Six lamps shine from a robot toy's chest through a round bezel, which is the part wanted. Measure along its axis from the chest's inner shoulder, in mm.

- The chest opening is 31.8 across and 1.6 deep in front of the shoulder. Behind the shoulder the seat is 35.5 across.
- A key at the foot of the seat, 2 wide and 1.4 high, spans radii 16.2 to 18.2. It must stop the bezel from turning.
- Six lens cups, 8.4 across, stand on a 10.5 radius, the first at 3 o'clock. They share a web whose front face is 1.6 behind the shoulder, with a central hole of 5.3.
- The lamp board's front face is 7 behind. Board and lenses must be held to the bezel by one central 2.3 x 8 tapping screw through the 1.6 mm board.
- Posts press the board forward once the chest is closed.
- The face is on show and within a child's reach.
- 150,000 a year.

A stepped disc drops into the chest from behind and can't be pushed out forward. Its front is 31.6 mm across and stops 0.5 mm short of the chest's face, which protects it from scuffs. The flange behind is 34.6 mm across and 1.6 mm thick, so it fills the space up to the lens web. A notch 2.3 mm wide fits over the key.

The lens holes are 8.6 mm, with a shallow step round each at the front. Behind the steps, 1.9 mm is left between neighbours and 1 mm to the rim. That is thin but sound, because the flange backs it.

A central boss, 5 mm across, reaches back to the board and takes the screw. Its blind hole leaves a skin of 1.2 mm, so nothing shows in front. ABS moulds these thin bridges well and takes a tapping screw.

CAD program (build123d, mm):

```python
"""Chest disc. The disc with six lamp holes; its flange lies behind the chest ring, and lens ring and board are screwed to it.

Drawn where it sits in the robot: its axis runs along y through x = 0, z = 215, its front faces -y, and the chest's inner shoulder is at y = -97.4.
"""

import math
from build123d import *

DRAFT = 1.0
PLAY = 0.15
PILOT = 1.8
BOSS = 5.0
CHEST = (0, 215)
DISC_D = 31.6
LENS_RING = 10.5
LENS_D = 8.4
RING_FACE = -99
DISC_BACK = RING_FACE + 3.2
CHEST_BOARD_Y = -90.4
DISC_KEY = (2, 16.2, 18.2)  # width, inner and outer radius of the key that keeps the chest disc from turning


def point(axis, p, q, h):
    """The place h along an axis, and (p, q) on the two others in the order x, y, z."""
    return Vector({"x": (h, p, q), "y": (p, h, q), "z": (p, q, h)}[axis])


def polar(centre, radius, degrees):
    return centre[0] + radius * math.cos(math.radians(degrees)), centre[1] + radius * math.sin(math.radians(degrees))


def turns(corners, inset=0):
    """For each corner of an outline that is drawn in by inset: its tip, the ways in and out, and the angle between them."""
    flat = [Vector(c[0], c[1]) for c in corners]
    hand = math.copysign(1, sum(a.cross(b).Z for a, b in zip(flat, flat[1:] + flat[:1])))
    for before, here, after in zip(flat[-1:] + flat, flat, flat[1:] + flat[:1]):
        come, go = (here - before).normalized(), (after - here).normalized()
        yield here + Vector(0, 0, hand).cross(come + go) * (inset / (1 + come.dot(go))), come, go, math.atan2(come.cross(go).Z, come.dot(go)) * hand


def outline(corners, axis, h, inset=0):
    """A face through corners (p, q) or (p, q, radius), drawn in by inset."""
    place, stops = lambda v: point(axis, v.X, v.Y, h), []
    for corner, (tip, come, go, turn) in zip(corners, turns(corners, inset)):
        radius = corner[2] - math.copysign(1, turn) * inset if corner[2:] and corner[2] else 0
        if radius > 0.05:
            leg, bulge = radius * math.tan(abs(turn) / 2), radius / math.cos(turn / 2) - radius
            stops.append([place(v) for v in (tip - come * leg, tip + (go - come).normalized() * bulge, tip + go * leg)])
        else:
            stops.append([place(tip)])
    arcs = [Edge.make_three_point_arc(*s) for s in stops if len(s) == 3]
    lines = [Edge.make_line(a[-1], b[0]) for a, b in zip(stops, stops[1:] + stops[:1]) if (a[-1] - b[0]).length > 1e-4]
    return Face(Wire(lines + arcs))


def prism(corners, axis, a, b, draft=DRAFT, inset=0):
    """An outline extruded along an axis from a to b. It has its size at a, and narrows by the draft."""
    way = point(axis, 0, 0, b - a)
    solid = Solid.extrude(outline(corners, axis, a, inset), way)
    sides = [f for f in solid.faces() if abs(f.normal_at().dot(way)) < 1e-3]
    return solid.draft(sides, Plane(point(axis, 0, 0, a), z_dir=way), draft) if draft else solid


def block(p0, p1, q0, q1, axis, a, b, draft=DRAFT, r=0, inset=0):
    return prism([(p0, q0, r), (p1, q0, r), (p1, q1, r), (p0, q1, r)], axis, a, b, draft, inset)


def post(at, d, axis, a, b, draft=DRAFT / 2):
    """A round boss, pin or hole, d across at a."""
    base, high = Plane(point(axis, *at, a), z_dir=point(axis, 0, 0, b - a)), abs(b - a)
    if draft:
        return Solid.make_cone(d / 2, d / 2 - high * math.tan(math.radians(draft)), high, base)
    return Solid.make_cylinder(d / 2, high, base)


def bore(at, d, axis, a, b):
    return post(at, d, axis, a, b, 0)


def pilot(at, axis, a, b):
    """A cored hole for a tapping screw, with its mouth at a."""
    return post(at, PILOT + 0.08, axis, a, b, 0.6)


def disc_key(end, play=0, draft=DRAFT):
    """The key at the foot of the chest disc's seat, or with play its notch in the flange."""
    wide, inner, outer = DISC_KEY
    return block(-wide / 2, wide / 2, CHEST[1] - outer, CHEST[1] - inner, "y", RING_FACE + 1.6, end, draft, 0.4, -play)


def lens_places():
    return [polar(CHEST, LENS_RING, 60 * k) for k in range(6)]


face = RING_FACE + 0.5
with BuildPart() as disc:
    add(post(CHEST, DISC_D, "y", RING_FACE + 1.6, face))
    add(post(CHEST, DISC_D + 3, "y", RING_FACE + 1.6, DISC_BACK))
    add(disc_key(DISC_BACK, PLAY, -DRAFT), mode=Mode.SUBTRACT)
    add(post(CHEST, BOSS, "y", DISC_BACK, CHEST_BOARD_Y))
    add([bore(at, LENS_D + 0.2, "y", face, DISC_BACK) for at in lens_places()], mode=Mode.SUBTRACT)
    add([bore(at, LENS_D + 0.7, "y", face, face + 0.3) for at in lens_places()], mode=Mode.SUBTRACT)
    add(pilot(CHEST, "y", CHEST_BOARD_Y, face + 1.2), mode=Mode.SUBTRACT)

result = disc.part
```
